Each pole of a three-pole unit is held on its DIN rail by one of these, sliding up and down at the back. Sizes are from the rail seat and the rail's middle. The lower rail lip, 1 mm thick, has its edge 17.5 below. The housing's channel is 11.8 mm wide, from 17.55 to 38.8 below, and from 0.6 before the seat to 4.3 behind it. Its bottom wall, 38.8 to 40 below, has a slit from 1.4 to 3.3 behind the seat. At both ends of the slit the channel widens, to 14.2 mm in all, from 34.9 to 39.2 below and from 1.4 to 3.5 behind the seat; the wall is 0.8 mm thick there. A recess for the spring and its lug, 3.6 mm wide, runs from 27 to 38.8 below and reaches 2 mm before the seat. A coil spring, 3.2 mm across and 10.2 mm long when fitted, stands on that wall with its axis 0.2 before the seat; it pushes up with 2 N, rising to 8 N. The unit must snap on by a push, needing about 2.3 mm of travel. For removal a screwdriver draws each latch in turn, so it must stay drawn, at 4.6 mm. 300,000 a year.

Sliding and springing in one piece suits acetal, which has low friction and recovers well from bending. The mould opens front to back.

Off the rail, the nose reaches to 15 mm below the middle; on the rail it sits about 1 mm lower, 1.4 mm behind the lip. Its sloping back lets the rail push it down, and its tapered front wedges the lip against the seat. A neck 1.5 mm thick passes the slit to a foot at 44 mm below, with a 5.2 x 1.4 mm slot for the screwdriver. The spring's lug stops the latch going up, at the top of its recess and 0.1 mm before the foot would meet the wall, and a rib at the back stops it after 4.6 mm going down. A lug with a 1.6 mm pip holds the spring.

Two side arms, 1.8 mm thick, end in beads that squeeze through the bottom wall and park the latch. They meet the wall only after about 2.6 mm, so snapping on stays free. Bending 0.5 mm over 10.5 mm strains them 1.2%.

The model, in CadQuery:

```python
"""Rail latch."""

from math import radians, tan
import cadquery as cq

SIDE = cq.Plane(origin=(0, 0, 0), xDir=(0, -1, 0), normal=(-1, 0, 0))
PITCH = 17.8
HALF = PITCH / 2
DRAFT, CORE_DRAFT, PLAY, WALL = 1, 0.6, 0.2, 1.2
TOP = 40
BACK = -5.4
RAIL = 35.5 / 2
LATCH_HALF, LATCH_FRONT, LATCH_BACK, LATCH_STEP, LATCH_FOOT, LATCH_TRAVEL = 5.7, 0.4, -4.1, -3.1, -44, 4.6
SOLE = -TOP + WALL
STOP_HALF, LATCH_WAIST, LATCH_NECK, LATCH_SLOT = 2.7, -25, -1.6, (-2.6, 2.6, -42.5, -41.1)
LATCH_STOP = SOLE + LATCH_TRAVEL + STOP_HALF * tan(radians(DRAFT))
LATCH = [(-1.35, -15), (-1.7, -15), (LATCH_BACK, -17.4), (LATCH_BACK, LATCH_WAIST), (LATCH_STEP, LATCH_WAIST),
         (LATCH_STEP, -41.7), (-5, -41.8, 0.6), (-5, -43.4, 0.6), (LATCH_STEP, -43.5), (-2.5, LATCH_FOOT),
         (LATCH_FRONT, LATCH_FOOT, 1), (LATCH_FRONT, -TOP - 0.1), (LATCH_NECK, -TOP - 0.1), (LATCH_NECK, LATCH_WAIST),
         (LATCH_FRONT, LATCH_WAIST), (LATCH_FRONT, -18), (-0.6, -18)]
CATCH_ROOT, CATCH_END, CATCH_ARM, CATCH_SLIT = -25.5, -36.9, 1.8, 1  # sprung arms park each latch while the next is drawn
CATCH = [(LATCH_HALF, -35.4), (LATCH_HALF + 0.7, -35.7), (LATCH_HALF + 0.7, -36), (LATCH_HALF, CATCH_END)]
LUG_TOP = -27
LUG_THICK = 1.6
PIP = 1.6
SPRING = 3.2
SPRING_AT, SPRING_LONG = LATCH_NECK + PLAY + SPRING / 2, LUG_TOP - LUG_THICK - SOLE


def drafted(a0, a1, b0, b1, start, end, angle=DRAFT):
    """A rectangular block from start to end off the XZ plane, narrowing by the mould's draft."""
    width, height = a1 - a0, b1 - b0
    inset = 2 * abs(end - start) * tan(radians(angle))
    return (
        cq.Workplane("XZ", origin=((a0 + a1) / 2, -start, (b0 + b1) / 2))
        .rect(width, height)
        .workplane(offset=end - start)
        .rect(width - inset, height - inset)
        .loft(ruled=True)
    )


def slit_outline(at, grow):
    """The slit round a parking arm, at a distance off the XZ plane and grown on all sides."""
    arm, inner, under = LATCH_HALF - CATCH_ARM, LATCH_HALF - CATCH_ARM - CATCH_SLIT, CATCH_END - CATCH_SLIT
    return (
        cq.Workplane("XZ", origin=(0, -at, 0))
        .moveTo(arm + grow, CATCH_END + grow)
        .lineTo(arm + grow, CATCH_ROOT - 0.4)
        .tangentArcPoint((arm - 0.4, CATCH_ROOT + grow), relative=False)
        .lineTo(inner + 0.4, CATCH_ROOT + grow)
        .tangentArcPoint((inner - grow, CATCH_ROOT - 0.4), relative=False)
        .lineTo(inner - grow, under + 0.8)
        .tangentArcPoint((inner + 0.8, under - grow), relative=False)
        .lineTo(HALF + grow, under - grow)
        .lineTo(HALF + grow, CATCH_END + grow)
        .close()
        .val()
    )


def pip_window():
    """The mould's steel reaches through the latch's neck to form the back of the spring's pip."""
    return drafted(-PIP / 2 - PLAY, PIP / 2 + PLAY, SOLE + SPRING_LONG - PIP - PLAY, SOLE + SPRING_LONG,
                   SPRING_AT - PIP / 2, LATCH_BACK, -CORE_DRAFT)


part = cq.Workplane(SIDE).polyline([c[:2] for c in LATCH]).close().extrude(LATCH_HALF, both=True)
for a, z, *radius in LATCH:
    if radius:
        part = part.edges(cq.selectors.NearestToPointSelector((0, -a, z))).fillet(radius[0])

# Hollow back, the rib that stops it on the shells' sole, and the slot for a screwdriver
part = part.cut(drafted(WALL - LATCH_HALF, LATCH_HALF - WALL, LATCH_WAIST + 1.5, -RAIL - 1.5, LATCH_BACK, LATCH_NECK))
part = part.union(drafted(-STOP_HALF, STOP_HALF, LATCH_STOP, LATCH_STOP + 2, LATCH_BACK, LATCH_NECK, -CORE_DRAFT))
for face in (LATCH_FRONT, BACK):
    part = part.cut(drafted(*LATCH_SLOT, LATCH_NECK, face, -DRAFT))

# Parking arms, whose beads meet the shells' sole only beyond the stroke that the rail asks
depth = LATCH_NECK - LATCH_STEP
bead = cq.Workplane("XZ", origin=(0, -LATCH_STEP, 0)).polyline(CATCH).close().extrude(depth)
slit = cq.Workplane(obj=cq.Solid.makeLoft(
    [slit_outline(LATCH_NECK, 0), slit_outline(LATCH_STEP, depth * tan(radians(DRAFT)))], True))
part = part.union(bead).union(bead.mirror("YZ"))
part = part.cut(slit).cut(slit.mirror("YZ"))

# Lug and pip for the spring
part = part.union(drafted(-SPRING / 2, SPRING / 2, LUG_TOP - LUG_THICK, LUG_TOP,
                          LATCH_NECK, SPRING_AT + SPRING / 2, CORE_DRAFT))
part = part.union(cq.Workplane("XY", origin=(0, -SPRING_AT, LUG_TOP - LUG_THICK)).box(PIP, PIP, 2 * WALL))
part = part.cut(pip_window())

result = part
```
